- The hand hold on the lever of a gas shut-off valve.
- Lever: stainless sheet 3 mm thick and 18 mm wide, with a round end 104 mm from the spindle's axis. From 15 mm to 36 mm out it climbs 15 mm at 35°, then runs straight.
- Duty: a bare or gloved hand turns the valve through 90°, with about 120 N at the middle of the hold.
- With the valve open, the lever lies beside a hexagonal column. The middle of its sheet is 33 mm from the column's corners, and fingers go between.
- Must not slide off or turn on the sheet.
- Indoors, -10 to 45 °C; the gas in the line reaches 150 °C, and the valve and its spindle get hot with it.
- 3,000 a year.

Sheet edges 3 mm thick hurt at 120 N, so the lever needs a soft, rounded cover. Plasticised PVC is moulded straight onto it, which needs no glue and leaves no play.

The section is a flat oval of 21 x 6 mm. It puts 1.5 mm over the faces and edges and 0.9 mm over the sheet's corners, and still leaves 30 mm for fingers beside the column. The end is rounded in the same section and covers the lever's tip by 1.5 mm.

The grip starts 30 mm from the spindle, on the slope, and so wraps the bend at 36 mm. That bend keys it: it can't be pulled straight off. The start also keeps the PVC away from the valve's hot body, but the steel sheet still leads heat into it. At worst the spindle is as hot as the gas, 150 °C, in air at 45 °C. Taken as a cooling fin 109 mm long (16 W/mK, 10 W/m²K, so m = 22 per metre), the sheet is then at 45 + 105 x cosh(22 x 0.075) / cosh(22 x 0.109) = 97 °C where the grip starts, and at about 70 °C at the middle of the hold, 36 mm from the tip.

Common plasticised PVC is good for only some 70 °C, so the grip is moulded in a 105 °C grade, which bears the 97 °C at its start. It still doesn't meet the bare-handed duty on a line that hot: 70 °C is too much to hold, and the bare sheet next to the spindle is hotter still. Neither a start further out nor a thicker cover cures that: even at its tip the sheet is at 45 + 105 / cosh(22 x 0.109) = 64 °C, and twice the PVC would take only a few degrees off the grip's skin, and 1.5 mm from the room for fingers. The valve's instructions must call for a heat-proof glove whenever the line is hot. The lead engineer must choose: allow only gloved hands on a hot line, or ask for a lever that leads less heat.

The model, in OpenSCAD:

```openscad
// Grip: plasticised PVC, 105 C grade, moulded onto the lever.
// On a hot line it is held with a heat-proof glove.

$fn = 96;
eps = 0.01;

LEVER_Z = 35.5;
LEVER_T = 3;
LEVER_W = 18;
LEVER_HUB = 19;
LEVER_L = 104;
LEVER_KNEE = 15;
LEVER_RISE = 15;
LEVER_ANGLE = 35;
LEVER_ELBOW = LEVER_KNEE + LEVER_RISE / tan(LEVER_ANGLE);
GRIP_W = 21;
GRIP_T = 6;
GRIP_FROM = 30;

BEND_R = 1.5 * LEVER_T;
BEND_TANGENT = BEND_R * tan(LEVER_ANGLE / 2);

tip = [LEVER_L - LEVER_W / 2, 0, LEVER_Z + LEVER_T / 2 + LEVER_RISE];

module slot_overall(length, width) {
    hull()
        for (side = [-1, 1])
            translate([side * (length - width) / 2, 0])
                circle(d = width);
}

// Sweeps a profile (x: thickness, y: width) along the middle of the
// lever's sheet, from its knee to x = end.
module lever_sweep(end) {
    bend_x = LEVER_ELBOW + BEND_TANGENT;
    slope = LEVER_RISE / sin(LEVER_ANGLE) - 2 * BEND_TANGENT;

    translate([bend_x, 0, tip[2] - BEND_R]) {
        // slope
        rotate([0, -LEVER_ANGLE, 0])
            translate([eps, 0, BEND_R])
                rotate([0, -90, 0])
                    linear_extrude(slope + eps)
                        children();
        // elbow
        rotate([90, 0, 0])
            rotate([0, 0, 90])
                rotate_extrude(angle = LEVER_ANGLE)
                    translate([BEND_R, 0])
                        children();
    }
    // handle
    translate([end, 0, tip[2]])
        rotate([0, -90, 0])
            linear_extrude(end - bend_x + eps)
                children();
}

module lever_outline() {
    hull()
        for (x = [0, LEVER_L - LEVER_W / 2])
            translate([x, 0])
                circle(d = LEVER_W);
}

module lever() {
    intersection() {
        lever_sweep(LEVER_L + 1)
            square([LEVER_T, 2 * LEVER_HUB], center = true);
        linear_extrude(2 * LEVER_Z)
            lever_outline();
    }
}

module grip_body() {
    lever_sweep(tip[0])
        rotate(90)
            slot_overall(GRIP_W, GRIP_T);
    // round end
    translate(tip)
        rotate_extrude()
            intersection() {
                slot_overall(GRIP_W, GRIP_T);
                translate([0, -GRIP_T])
                    square([GRIP_W, 2 * GRIP_T]);
            }
}

difference() {
    intersection() {
        grip_body();
        translate([GRIP_FROM, -GRIP_W, 0])
            cube([LEVER_L, 2 * GRIP_W, 2 * LEVER_Z]);
    }
    lever();
}
```
